- Covers a brush roller from below, leaves the suction mouth open and keeps cords out. Removed by hand.
- Datum (mm): floor z 0, x left, y rearward.
- Room: x −98 to 87, between the tray's end wall and the drive's case; y −30 to 31, above z 4. Behind it the robot's cover has a notch for a finger, x ±8.7, to y 39.5.
- Tray above: plate z 17 to 19.5; slots 7.8 wide at x −60 and 55, outer edges y −29.35 and 29.85.
- Roller: 36.8 across, axis y −1.5, z 18.5, x −80 to 79.5. Its drive enters at x 84.5, on a plate whose lower edge lies at z 7 from y −17 to 22 and rises to z 10.3 at y −27 and 10.5 at y 29.8.
- Roller's end block, 12 square: support at z 12.4, x −91 to −85; stop at x −91.2.
- Sprung catch at y 23.25 slides 5.5 along x on a bed at z 8.4. Screw at x −69; spring seat at x −47, z 11. Knob opening x −89 to −78.5, y 19.3 to 27.2. Bolt leaves at y 22 to 26.5, z 10.8 to 13.8, and locks into the tray's end wall, x −100.2 to −98.
- With the catch drawn back, a finger's pull of 25 N opens the rear.
- 100,000 yearly.

The guard scrapes over rugs and snaps in and out, and ABS moulded with 1.8 mm walls does both cheaply.

It is a shallow tray with its underside at z 4.5, so the roller stands out about 4.4 mm below it. The mouth is 153 × 38 mm. Four teeth, 32.5 mm apart, reach into it from the front and keep cords off the roller.

Four barbed tongues go up through the tray's slots. The front ones are square hooks on which the guard hangs. The rear ones have ramps and let go when a finger pulls. Slits free each tongue from the wall down to z 10. Bending 0.5 mm over 9.6 mm then strains it by 1.5 × 1.8 × 0.5 / 9.6² = 1.5%, which ABS takes repeatedly.

Inside stand two ribs and a stop for the roller's end block, and the bed, post and spring fork of the catch. Under the post, bed and floor would be a solid lump up to 3.9 mm thick, over twice the wall, and would sink. So the catch's channel in the underside runs on to x −66.8, there only from y 19.6 to 28, which leaves 1.8 mm round it. The post's pilot hole opens into the channel's roof at z 6.6; the screw's point, at z 6.9, stays inside. A slide in the mould cores the bolt's window. A finger recess at the rear edge and studded grips show where to pull. The grips are flat, and from a recess that were a mere slope facing the floor a finger would slip off well before 25 N. So the rear wall and the floor are cut away there, over x ±8.5 and as far in as y 26. A 1.8 mm wall at y 19.2 to 21, up to z 17, and two side walls shut off the suction, and the 5 mm of floor in front of the cut is a ledge, with about 10 mm of room above it, over which a fingertip hooks. At the ledge's edge, 25 N bend it with 6 × 25 × 5 / (17 × 1.8²) = 14 MPa, about a third of what ABS bears.

CAD program (CadQuery, mm):

```python
"""Guard."""

import math
import cadquery as cq

DRAFT = 0.6
SKIN = 2.0
FLOOR = 2.5
SMALL_PILOT = 1.75
SMALL_BOSS = 5.0
FLOOR_Z = 14.5
FLOOR_TOP = FLOOR_Z + FLOOR
BUMPER_SPRING_L = 15.5
ROLLER_Y = -1.5
ROLLER_Z = 18.5
GUARD = (-97.6, -29.3, 86.8, 29.8)
GUARD_Z = 4.5
MOUTH, TOOTH_X, TOOTH_PITCH, TOOTH_W, TOOTH_L = (-83, -23.3, 70, 14.5), -52, 32.5, 8, 7
GRIPS, HOOKS_X, HOOK_W = [(-51, 20), (78.5, 20)], [-60, 55], 7
CATCH_CHANNEL = (GUARD[0] - 1, 18.5, -77.5, 28)
CATCH_WINDOW = (-89, 19.3, -78.5, 27.2)
CATCH_Z = 8.4
CATCH_BOLT = (22, 10.8, 26.5, 13.8)
CATCH_POST_X = -69
CATCH_TAIL_X = -62.5
PLATE_X = 84.5
TRAY_TOP = FLOOR_TOP + FLOOR
SEAT_X = -90
LATCHES = [(GUARD[1], -1, (TRAY_TOP + 0.1, TRAY_TOP + 0.1)), (GUARD[3], 1, (TRAY_TOP - 0.05, TRAY_TOP + 0.9))]  # wall, way out, and the heights of a barb's underside
CATCH_Y = (CATCH_WINDOW[1] + CATCH_WINDOW[3]) / 2
CATCH_SPRING_Z = CATCH_Z + 2.6


def block(x0, y0, x1, y1, z0, z1):
    """A straight block from its low corner to its high one."""
    return cq.Workplane("XY", origin=(x0, y0, z0)).box(x1 - x0, y1 - y0, z1 - z0, centered=False)


def drafted(x0, y0, x1, y1, z0, z1, lean=DRAFT):
    """A rectangle extruded from z0 down to z1; it narrows by lean on its way."""
    x, y, w, l, h = (x0 + x1) / 2, (y0 + y1) / 2, abs(x1 - x0), abs(y1 - y0), z0 - z1
    if lean < 0:
        more = 2 * h * math.tan(math.radians(-lean))
        return cq.Workplane("XY", origin=(x, y, z1)).rect(w + more, l + more).extrude(h, taper=-lean)
    down = cq.Plane(origin=(x, y, z0), xDir=(1, 0, 0), normal=(0, 0, -1))
    return cq.Workplane(down).rect(w, l).extrude(h, taper=lean)


def across(corners, x0, x1):
    """A polygon of (y, z) corners, extruded along x."""
    return cq.Workplane("YZ", origin=(x0, 0, 0)).polyline(corners).close().extrude(x1 - x0)


def spring_seat(x, y, z0, z1):
    """A fork round the end of the catch's spring, which is of the same kind as the robot's bumper springs; drawn for a spring that comes from -x."""
    fork = drafted(x - 4, y - 4.4, x + 2, y + 5.5, z0, z1, -DRAFT)
    return fork.cut(drafted(x - 5, y - 2.7, x, y + 2.7, z0, z1))


def guard_form(inset):
    x0, y0, x1, y1 = GUARD
    low = GUARD_Z + inset
    belly = (
        across([(y0 - 1, low + 3.3), (-18, low), (24, low), (y1 + 1, low + 3), (y1 + 1, 20), (y0 - 1, 20)], -110, 110)
        .edges(cq.selectors.NearestToPointSelector((0, -18, low)))
        .fillet(12)
        .edges(cq.selectors.NearestToPointSelector((0, 24, low)))
        .fillet(6)
    )
    return drafted(x0 + inset, y0 + inset, x1 + 5 * bool(inset), y1 - inset, FLOOR_TOP, 0).intersect(belly)


def bolt_window():
    y0, z0, y1, z1 = CATCH_BOLT
    return block(GUARD[0] - 20, y0 - 0.15, GUARD[0] + 2.2, y1 + 0.15, z0 - 0.15, z1 + 0.15)


def make_guard():
    x0, y0, x1, y1 = MOUTH
    guard = guard_form(0).cut(guard_form(1.8))
    guard = guard.cut(across([(-40, 9.7), (-27.5, 9.5), (-17, 6.8), (22, 6.8), (40, 14.6), (40, 20), (-40, 20)], PLATE_X - 0.3, 90))
    mouth = block(x0, y0, x1, y1, 3, 10).edges("|Z and <Y").fillet(15)
    for k in range(4):
        x = TOOTH_X + k * TOOTH_PITCH
        mouth = mouth.cut(block(x - TOOTH_W / 2, y0 - 3, x + TOOTH_W / 2, y0 + TOOTH_L, 2, 11).edges("|Z").fillet(1.5))
    guard = guard.cut(mouth)

    # four latches, slit free of the walls: square hooks in front, and behind them 30 degree ramps that let go under a finger's 25 N
    for x in HOOKS_X:
        for y, way, (heel, toe) in LATCHES:
            for s in (1, -1):
                guard = guard.cut(drafted(x + s * HOOK_W / 2, y - 3, x + s * (HOOK_W / 2 + 1.3), y + 3, FLOOR_TOP, 10))
            barb = [(-1.6, FLOOR_TOP), (0, FLOOR_TOP), (0, heel), (0.55, toe), (0.55, TRAY_TOP + 1.2), (-0.5, TRAY_TOP + 3.2), (-1.5, TRAY_TOP + 3.2)]
            guard = guard.union(across([(y + way * u, z) for u, z in barb], x - HOOK_W / 2, x + HOOK_W / 2))

    # the cradle that holds the roller's end cap up and in
    guard = guard.union(drafted(SEAT_X - 3, ROLLER_Y - 5, SEAT_X - 1.2, ROLLER_Y + 5, FLOOR_TOP, GUARD_Z + 1.8, -DRAFT))
    for u in (-3.5, 3.5):
        guard = guard.union(drafted(SEAT_X - 1.5, ROLLER_Y + u - 0.7, SEAT_X + 5, ROLLER_Y + u + 0.7, ROLLER_Z - 6.1, GUARD_Z + 1.8, -DRAFT))

    # the catch's bed, its post and the seat of its spring
    bed = block(GUARD[0] + 1, CATCH_CHANNEL[1] - 0.7, CATCH_POST_X + 4, GUARD[3] - 1, GUARD_Z + 1, CATCH_Z)
    seat = spring_seat(CATCH_TAIL_X + BUMPER_SPRING_L, CATCH_Y, CATCH_SPRING_Z + 3, GUARD_Z + 1)
    guard = guard.union(bed.intersect(guard_form(0))).union(seat.intersect(guard_form(0)))
    post = cq.Workplane("XY", origin=(CATCH_POST_X, CATCH_Y, CATCH_Z)).circle(SMALL_BOSS / 2).extrude(SKIN + 0.2)
    pilot = cq.Workplane("XY", origin=(CATCH_POST_X, CATCH_Y, GUARD_Z + 1.5)).circle(SMALL_PILOT / 2).extrude(CATCH_Z + SKIN + 0.2 - GUARD_Z - 1.5)
    guard = guard.union(post).cut(pilot).cut(bolt_window())

    # finger recess: its walls shut off the suction, and a fingertip hooks over the floor that is left in front of the cut
    recess_walls = drafted(-10.3, 19.2, 10.3, GUARD[3], FLOOR_TOP, GUARD_Z, -DRAFT).cut(drafted(-8.5, 21, 8.5, GUARD[3] + 1, FLOOR_TOP, GUARD_Z))
    guard = guard.union(recess_walls.intersect(guard_form(1)))
    guard = guard.cut(drafted(-8.5, 26, 8.5, GUARD[3] + 1, FLOOR_TOP, GUARD_Z))

    # the catch's channel, which runs on under the post so that the bed doesn't sink there, its window, and studded grips
    channel = block(*CATCH_CHANNEL, GUARD_Z, CATCH_Z - 1.8).union(
        block(CATCH_CHANNEL[2] - 1, CATCH_CHANNEL[1] + 1.1, CATCH_POST_X + 2.2, CATCH_CHANNEL[3], GUARD_Z, CATCH_Z - 1.8)
    )
    guard = guard.cut(channel).cut(block(*CATCH_WINDOW, GUARD_Z, CATCH_Z))
    for x, y in GRIPS:
        grip = cq.Workplane("XY", origin=(x, y, GUARD_Z)).rect(13, 5.6).rarray(1.6, 1.5, 7, 3).rect(0.9, 0.9).extrude(0.7)
        guard = guard.cut(grip)
    return guard


result = make_guard()
```
